- Identifies a small air gripper; there is one on each broad face, so 8,000 a year.
- Each lies in a shallow recess in anodised aluminium: 30.5 x 8.5 mm, 0.15 mm deep, with corners of 1.2 mm radius.
- Those faces are also bolted against brackets. Nothing may stand above them, or the gripper would rock.
- It meets grease, wiping and -10 to 60 °C, and must stay put without screws.

The bracket must bear on metal, so thickness comes first: 0.1 mm film in a 0.15 mm recess lies 0.05 mm below the face.

The outline is 30 x 8 mm, which leaves 0.25 mm all round for placing by hand. The corners need care. A square corner would ride up on the recess's 1.2 mm radius; rounded to 0.5 mm, it would clear by about 0.06 mm when centred. That is too little for placing by hand: a label laid more than about 0.09 mm to one side would ride up at a corner, stand above the face and let the gripper rock. So the corners are rounded to 1.2 mm, like the recess, and the full 0.25 mm is free both ways, corners included.

Self-adhesive PET stands grease and wiping better than paper. The plain outline is cut on a steel-rule die, a cheap tool for 8,000 a year.

The part in FreeCAD (millimetres):

```python
"""Label."""

import FreeCAD as App
import Part
from FreeCAD import Vector

LABEL_L = 30
LABEL_W = 8
LABEL_T = 0.1
LABEL_R = 1.2  # as in the recess, so that the corners keep the full play for placing

label = Part.makeBox(LABEL_W, LABEL_L, LABEL_T, Vector(-LABEL_W / 2, -LABEL_L / 2, 0))
corners = [
    e for e in label.Edges
    if abs(e.BoundBox.ZLength - LABEL_T) < 0.01
    and e.BoundBox.XLength < 0.01
    and e.BoundBox.YLength < 0.01
]
label = label.makeFillet(LABEL_R, corners)

result = label
Part.show(result)
```
